We need the pivot on which a folding table's link turns against the trolley's post. Measure inward from the post's outer face.

- Post: a square tube, 0 to 40 mm, with 2 mm walls.
- Spacer: 40 to 55 mm.
- Link: a tube from 55.3 to 70.3 mm, with 1.2 mm walls. Leave it 0.3 mm of play beyond that.

All holes are 8.3 mm before coating. A 1.6 mm washer goes under the head, outside the post. On the inside are a 4 mm nylon washer and an M8 lock nut, 9.2 mm high. The nut must stay on without clamping the joint.

The link pulls sideways with 257 N and turns about 90 degrees each time the table is folded. A thread in any tube wall would wear the hole. It stays outdoors. 40,000 a year.

The plain shank has to reach through the link's last wall, at 70.3 + 1.6 = 71.9 mm from the head. I make it 72 mm. A standard M8 x 90 bolt has 22 mm of thread and only 68 mm of plain shank, so its thread would run in that wall.

After the shank come 2 mm of run-out, hidden in the 4 mm nylon washer, and 13 mm of thread. The nut ends at 85.4 mm and the bolt at 87 mm, so the nut's locking part is fully engaged.

The link hangs outside the post, about 24 mm from its inner wall. There 257 N bends the 8 mm shank to about 120 MPa, which is low for 23MnB4 bolt steel.

A special bolt pays at 40,000 a year: it is cold headed with a 13 mm hexagon and a 7.2 mm end for thread rolling, then zinc plated.

The part in OpenSCAD (millimetres):

```openscad
// Link bolt. Z = 0 is under the head, 1.6 mm outside the post's outer face; the shank runs inward, toward -Z.

$fn = 96;

BOLT_D = 8;
BOLT_AF = 13;
BOLT_HEAD_H = 5.3;
BOLT_PITCH = 1.25;
RUN_OUT = 2;
THREAD_L = 13;
BLANK_D = 7.2;
NECK_R = 0.2;

shank = 72;
r = BOLT_D / 2;
corner = 0.6 * BOLT_AF;
flat = 0.48 * BOLT_AF;

module bolt() {
    rotate_extrude()
        polygon([
            [0, -shank - RUN_OUT - THREAD_L],
            [r, -shank - RUN_OUT - THREAD_L],
            [r, -shank - RUN_OUT],
            [BLANK_D / 2, -shank - RUN_OUT],
            [BLANK_D / 2, BOLT_PITCH - shank - RUN_OUT],
            [r, -shank],
            for (a = [180 : -7.5 : 90])
                [r + NECK_R + NECK_R * cos(a), -NECK_R + NECK_R * sin(a)],
            [corner, 0],
            [corner, BOLT_HEAD_H - (corner - flat) * tan(30)],
            [flat, BOLT_HEAD_H],
            [0, BOLT_HEAD_H]
        ]);
}

module hexagon() {
    cylinder(d = BOLT_AF / cos(30), h = 4 * shank, center = true, $fn = 6);
}

intersection() {
    bolt();
    hexagon();
}
```
